Job: let a ring worn on a finger stump rock in a plastic shoe, while that shoe slides along a slotted steel side plate. There are four per device, 240 a year.

Measure outward from the ring's side face. The steel plate starts at 0.15 mm and is 1.5 mm thick; its slot is 5.6 mm high. The acetal shoe is as thick as the plate, fills the slot, and has a 3.6 mm bore. An M2.5 × 6 button screw with a 4.7 mm head enters a threaded insert in the ring, flush with its face, and needs 3 mm of thread.

The shoe passes 76 N. In a key pinch, 30 N sideways at the fingertip tries to spread the plate off the shoe, and that must not happen. Tightening the screw must leave shoe and plate free. Keep everything, screw head included, within 5 mm of the ring's face, as the next finger is close.

A short barrel with a collar does both jobs. The barrel is 3.5 mm in diameter, to turn in the shoe's 3.6 mm bore, and 1.8 mm long. It is clamped against the ring, and its collar stands 0.15 mm clear of the plate, so the screw cannot pinch anything.

The collar is 7 mm in diameter and laps each edge of the 5.6 mm slot by 0.7 mm. When a side load pushes the plate outward, the collar stops it before the shoe can leave the slot. At 0.8 mm thick it leaves the screw 3.4 mm of thread, and the head ends 4.0 mm from the ring.

Pressure in the shoe's bore is 76 / (3.5 × 1.5) = 14 MPa. I turn it from 6061-T6 with the 2.55 mm bore in the same chucking, then hard anodise it for a wear-resistant journal. The outer edge has a 0.2 mm chamfer.

The part in FreeCAD (millimetres):

```python
"""Ring slider. The journal on which the ring rocks in a shoe. Its barrel is longer than shoe and strut are thick, so its screw can't clamp them.
Its collar holds the strut to the ring, which keeps the shoe in its slot when the finger is pushed sideways."""

import FreeCAD as App
import Part
from FreeCAD import Vector

STRUT_T = 1.5
SLIDER_D = 3.5
SLIDER_BORE = 2.55
SLIDER_COLLAR_D, SLIDER_COLLAR_T, SLIDER_EDGE = 7, 0.8, 0.2  # the collar laps both edges of the strut's slot
SIDE_PLAY = 0.15
SLIDER_LONG = STRUT_T + 2 * SIDE_PLAY

top = SLIDER_LONG + SLIDER_COLLAR_T

# half section, turned about the z axis
profile = Part.makePolygon([
    Vector(SLIDER_BORE / 2, 0, 0),
    Vector(SLIDER_D / 2, 0, 0),
    Vector(SLIDER_D / 2, 0, SLIDER_LONG),
    Vector(SLIDER_COLLAR_D / 2, 0, SLIDER_LONG),
    Vector(SLIDER_COLLAR_D / 2, 0, top - SLIDER_EDGE),
    Vector(SLIDER_COLLAR_D / 2 - SLIDER_EDGE, 0, top),
    Vector(SLIDER_BORE / 2, 0, top),
    Vector(SLIDER_BORE / 2, 0, 0),
])
slider = Part.Face(profile).revolve(Vector(0, 0, 0), Vector(0, 0, 1), 360)

result = slider
Part.show(result)
```
